Right-hand end clamp of the sleeve oven in a fibre splicer, 8,000 a year. It turns with the oven's lid and holds the fibre while the sleeve shrinks. Lowering the taut fibre into the open oven must shut lid and clamp without another hand.

Origin: oven's middle, on the fibre's line, at the body's top face; x to the right, y to the rear, z up.
- Hinge: 3 mm pin along x at y = 10, z = 3, entering from the right into a lug at x 38 to 43.5. Opens 94°.
- The lid's side at x = 37.2 joins by two 2 mm pins at y −4.5 and 2.8, z = 5.5.
- A magnet, 4 mm across, lies flush in the body at x = 43.5, y = −4.5.
- A foam pad, 7 × 4.5 × 6 mm, presses the fibre at x = 53.
- Cords up to 3 mm pass through.
- The body ends at x = 62.5; a slot 14 mm deep is free from x = 60.1 outward.
- The bed at 200 °C ends at x = 32.

To shut itself, the clamp needs something for the fibre to push. A finger 2 mm thick at the outer end hangs 12.8 mm below the hinge when shut, inside the body's slot. Open, it swings forward and lies across the fibre's way, 10 mm from the hinge. The descending fibre presses it down and lid and clamp fall shut.

So near a 200 °C bed I choose PBT with 30 % glass, flame-retardant, injection moulded as a hollow cap with walls mostly 2.1 to 2.5 mm thick. The hinge pin bears in two walls about 16 mm apart, which keeps the clamp from twisting.

A rib inside backs the foam pad 5.7 mm above the body's face, so the 6 mm pad is squeezed as it shuts. A boss holds a magnet opposite the body's. Notches 4.1 mm wide at the foot and 3.8 mm high pass the cord at both ends. The same cut trims the magnet's boss, so its front side stands only 1.8 mm from the fibre's line: that leaves 0.7 mm of wall beside the magnet's pocket and still passes a 3 mm cord. At 2.3 mm it would leave 0.18 mm, too thin to mould. The rear side does stand at 2.3 mm, because it swings towards the cord as the clamp opens. A recess in the front gives the fingers a grip for opening. Hinge and link holes are drilled after moulding, in a jig.

The model, in FreeCAD:

```python
"""Right clamp. Open, its finger lies across the fibre's way; the taut fibre presses it down, and lid and clamps fall shut.

Drawn in the splicer's coordinates: the brief's origin lies at (0, 89, 172.5).
"""

import math

import FreeCAD as App
import Part
from FreeCAD import Vector

OVEN_X = 62.5
OVEN_Y = (79, 102.5)
OVEN_Z = 172.5
OVEN_HINGE = (99, 175.5)
OVEN_KNUCKLE = 2.8
OVEN_LUG_X = (38.2, 43.5)
TROUGH_Y = 89
OVEN_MAGNET = (43.5, 84.5)
OVEN_PAD_X = 53
OVEN_PAD = (7, 4.5, 6)
LINK_PINS = [(84.5, 178), (91.8, 178)]
CLAMP_X, CLAMP_TOP = 37.5, (187.5, 182)  # at the front and at the rear


def tan(degrees):
    return math.tan(math.radians(degrees))


def outline(points, place):
    """A closed outline; a third number rounds its corner. place(a, b) gives the point in space."""
    corners = [place(*p[:2]) for p in points]
    path = []
    for i, p in enumerate(points):
        corner = corners[i]
        r = p[2] if len(p) > 2 else 0
        if not r:
            path.append([corner])
            continue
        back = (corners[i - 1] - corner).normalize()
        ahead = (corners[(i + 1) % len(corners)] - corner).normalize()
        half = back.getAngle(ahead) / 2
        inward = (back + ahead).normalize()
        reach = r / math.tan(half)
        path.append([corner + back * reach, corner + inward * (r / math.sin(half) - r), corner + ahead * reach])

    edges = []
    for i, bend in enumerate(path):
        edges.append(Part.LineSegment(path[i - 1][-1], bend[0]).toShape())
        if len(bend) == 3:
            edges.append(Part.Arc(*bend).toShape())
    return Part.Wire(edges)


def about(middle, size):
    return middle - size / 2, middle + size / 2


def across(points, x):
    """An outline in y and z, extruded along x."""
    wire = outline(points, lambda y, z: Vector(x[0], y, z))
    return Part.Face(wire).extrude(Vector(x[1] - x[0], 0, 0))


def block(x, y, z, draft=0, front=0, rear=0):
    """A block from z[0] to z[1], narrowing by the draft; front and rear are the radii of its corners at x[1]."""
    wires = []
    for height, inset in [(z[0], 0), (z[1], abs(z[1] - z[0]) * tan(draft))]:
        points = [
            (x[0] + inset, y[0] + inset),
            (x[1] - inset, y[0] + inset, front - inset if front else 0),
            (x[1] - inset, y[1] - inset, rear - inset if rear else 0),
            (x[0] + inset, y[1] - inset),
        ]
        wires.append(outline(points, lambda a, b: Vector(a, b, height)))
    return Part.makeLoft(wires, True, True)


def post(place, d, z, draft):
    """Upright boss or hole, d across at z[0]."""
    height = z[1] - z[0]
    return Part.makeCone(d / 2, d / 2 - height * tan(draft), height, Vector(*place, z[0]))


# passes a cord of 3; the front side leaves a wall beside the magnet, the rear one clears the cord as the clamp swings
FIBRE_WAY = [(TROUGH_Y + y, OVEN_Z + z) for y, z in [(2.3, 0), (1.9, 3.8), (-1.6, 3.8), (-1.8, 0)]]

CLAMP_GRIP = [(40, 179.4), (60, 179.4, 0.5), (53, 184.2, 4), (40, 184.2)]

drilled = True

y, z = OVEN_HINGE

# room inside the clamp, with a pocket for the lug
room = (
    block((46.2, 60), (82.6, 99.6), (OVEN_Z, 190), 1, front=3.5)
    .fuse(block((39.6, 55), (82.6, 92.8), (OVEN_Z, 190), 1))
    .common(across([(75, OVEN_Z), (102, OVEN_Z), (102, CLAMP_TOP[1] - 2.2), (75, CLAMP_TOP[0] - 2.2)], (30, 70)))
    .fuse(block((36, OVEN_LUG_X[1] + 0.5), (94.8, 105), (OVEN_Z, z + 4), 3))
    .removeSplitter()
)

finger = across(
    [(y - 2.8, OVEN_Z + 1), (y + 0.4, OVEN_Z + 1), (y - 0.9, z - 12.8, 0.7), (y - 2.5, z - 12.8, 0.7)], (58, 64)
).common(block((60.4, OVEN_X - 0.1), (90, 105), (OVEN_Z + 1, 160), 0.8))

# shell
side = [
    (75, OVEN_Z),
    (y + OVEN_KNUCKLE, OVEN_Z, z - OVEN_Z),
    (y + OVEN_KNUCKLE - 0.1, CLAMP_TOP[1], 1.5),
    (75, CLAMP_TOP[0]),
]
clamp = (
    block((CLAMP_X, OVEN_X), OVEN_Y, (OVEN_Z, 190), 1, front=7, rear=1.5)
    .common(across(side, (30, 70)))
    .cut(room)
)

# grip and finger
grip = Part.Face(outline(CLAMP_GRIP, lambda a, b: Vector(a, OVEN_Y[0] - 1, b))).extrude(Vector(0, 3, 0))
clamp = (
    clamp.cut(grip)
    .fuse(block((39.8, 54), (OVEN_Y[0] + 0.8, OVEN_Y[0] + 2.2), (181.3, 182.2)))
    .fuse(finger)
    .cut(block((44, 56), (90, 92), (183.7, 186)))
)

# rib that backs the foam pad, widening upwards
pad_z = (183, OVEN_Z + OVEN_PAD[2] - 0.3)
flare = 2 * (pad_z[0] - pad_z[1]) * tan(1)
clamp = clamp.fuse(block(about(OVEN_PAD_X, 7 + flare), about(TROUGH_Y, 3.6 + flare), pad_z, 1))

# magnet post
clamp = (
    clamp.fuse(post(OVEN_MAGNET, 6.4, (OVEN_Z, 184.2), -0.6))
    .cut(Part.makeCylinder(4.05 / 2, 2, Vector(*OVEN_MAGNET, OVEN_Z)))
    .cut(post(OVEN_MAGNET, 3, (OVEN_Z, 183), 0.6))
)

clamp = clamp.cut(across(FIBRE_WAY, (30, 70)))

if drilled:  # machined after moulding
    clamp = clamp.cut(Part.makeCylinder(3.1 / 2, 19.9, Vector(OVEN_X + 0.4, y, z), Vector(-1, 0, 0)))
    for pin in LINK_PINS:
        clamp = clamp.cut(Part.makeCylinder(2.1 / 2, 3.6, Vector(CLAMP_X - 0.4, *pin), Vector(1, 0, 0)))

result = clamp.removeSplitter()
Part.show(result)
```
